This plate carries a crimping press's air cylinder in front of its height carriage. Origin: its underside, midway between the columns; x forward, in mm.

- Carriage, below: 60 x 116, M8 threads at (±19, ±20), 5 mm dowels at ±(22, 49), standing 6 high.
- Columns: 25 thick at (0, ±40). Screw: 16 thick at (0, 0).
- Cylinder, above, at (84, 0): 62 square, boss 37.9 x 4, M8 threads on a 48 square.
- Guide block, below that axis: 64 x 86, M5 threads on 50 x 73, like dowels at x ±26.5 from the axis. From it a 40 mm ram rises 3, and 15 mm stop washers at y ±34 rise 10.8 with their screws.
- Valve: on the side y = -58, M4 screws at x 15 and 35, height 5.5.
- Lock knob: M6, from behind, onto the column at y 40.
- Bridge: stops the top face.

Thrust: 1,319 N upward at the cylinder. Ethanol wipes, 5 to 40 °C. 500 yearly.

Cylinder, guide block and carriage must line up through this one plate. I mill it from 6061-T6 and cut the 38 mm cylinder register and all four 5.02 mm dowel holes in one set-up. Then it is anodised with these five holes plugged: a 10 µm film would close the dowel holes to about 5.01 mm, and an m6 dowel can measure 5.012.

The stop washers set the thickness. Their pockets are 16 mm wide and 12 mm deep, and 3 mm above them makes 15 mm. A 42 mm bore, 10 mm deep from below, admits the ram and leaves a 5 mm land for the cylinder's boss.

Screw heads are sunk on both faces, because the bridge lands on top and the guide block covers the cylinder's screws. The column holes are 26 mm, so only the carriage's bushes guide.

The weakest section lies across the columns, where 116 − 28.5 − 2 × 26 = 35.5 mm of width is left. Even if it carried the whole 1,319 × 84 = 111,000 N mm, it would see 111,000 / (35.5 × 15² / 6) = 83 MPa, about a third of yield.

The part in build123d (millimetres):

```python
"""Cylinder plate."""

from build123d import *

PITCH = {4: 0.7, 5: 0.8, 6: 1, 8: 1.25, 10: 1.5}
CLEARANCE = {4: 4.5, 5: 5.5, 8: 9}
COUNTERBORE = {4: 8, 5: 10, 8: 14}
UNIT_TAP = (4, 10.5)
DOWEL_L = 16
DOWEL_IN = 10
DOWEL_SLIP = 5.02
REACH = 84  # from the columns to the crimping axis
COLUMN_D = 25
COLUMN_Y = 40
CARRIAGE_L = 60
CARRIAGE_W = 116
CORNER_R = 5
PLATE_L, PLATE_T, PLATE_GRID = 152, 15, (38, 40)
NUT_BORE = 28.5
BLOCK_GRID, BLOCK_DOWEL_X, CARRIAGE_DOWEL = (50, 73), 26.5, (22, 49)
STOP_POCKET = (16, 12)
CYL_GRID = 48
CYL_BOSS_D = 38
CYL_BOSS_H = 4
GUIDE_Y = 34
RAM_BORE = 42
VALVE_X = 25
VALVE_HOLE = (10, -11)


def grid(dx, dy, x=0):
    return [(x + i * dx / 2, j * dy / 2) for i in (-1, 1) for j in (-1, 1)]


def ahead(points):
    """Places round the crimping axis, counted from the columns."""
    return [(REACH + x, y) for x, y in points]


PLATE_X = (PLATE_L - CARRIAGE_L) / 2
COLUMNS = [(0, -COLUMN_Y), (0, COLUMN_Y)]
GUIDES = [(0, -GUIDE_Y), (0, GUIDE_Y)]
BLOCK_SCREWS = grid(*BLOCK_GRID)
BLOCK_DOWELS = [(-BLOCK_DOWEL_X, 0), (BLOCK_DOWEL_X, 0)]
CARRIAGE_DOWELS = [(s * CARRIAGE_DOWEL[0], s * CARRIAGE_DOWEL[1]) for s in (-1, 1)]
PLATE_SCREWS = grid(*PLATE_GRID)
CYL_SCREWS = grid(CYL_GRID, CYL_GRID, REACH)
VALVE_SCREWS = [(VALVE_X + s * VALVE_HOLE[0], -CARRIAGE_W / 2, PLATE_T / 2 - 2) for s in (-1, 1)]
LOCK_HOLE = (-CARRIAGE_L / 2, COLUMN_Y, PLATE_T / 2)
REAR = Rot(0, -90, 0)
LEFT = Rot(90, 0, 0)


def at(points, z, facing=Rot()):
    return [Pos(x, y, z) * facing for x, y in points]


def slab(length, width, radius, height, x=0):
    with BuildSketch() as outline:
        with Locations((x, 0)):
            RectangleRounded(length, width, radius)
    extrude(outline.sketch, height)


def holes(places, d, depth=None):
    with Locations(*places):
        Hole(d / 2, depth)


def tapped(places, m, depth):
    holes(places, m, depth)
    holes(places, m - PITCH[m], depth + 2 * PITCH[m])


def counterbored(places, m):
    holes(places, CLEARANCE[m])
    holes(places, COUNTERBORE[m], m + 0.5)


with BuildPart() as plate:
    slab(PLATE_L, CARRIAGE_W, CORNER_R, PLATE_T, PLATE_X)
    holes(COLUMNS, COLUMN_D + 1)
    holes([(0, 0)], NUT_BORE)
    holes([(REACH, 0)], CYL_BOSS_D)
    holes([(REACH, 0)], RAM_BORE, PLATE_T - CYL_BOSS_H - 1)
    counterbored(at(PLATE_SCREWS, PLATE_T), 8)
    counterbored(CYL_SCREWS, 8)
    counterbored(at(ahead(BLOCK_SCREWS), PLATE_T), 5)
    holes(ahead(GUIDES), *STOP_POCKET)
    holes(CARRIAGE_DOWELS + ahead(BLOCK_DOWELS), DOWEL_SLIP, DOWEL_L - DOWEL_IN + 1)
    tapped([Pos(p) * LEFT for p in VALVE_SCREWS], *UNIT_TAP)
    holes([Pos(LOCK_HOLE) * REAR], 6, CARRIAGE_L / 2)

result = plate.part
```
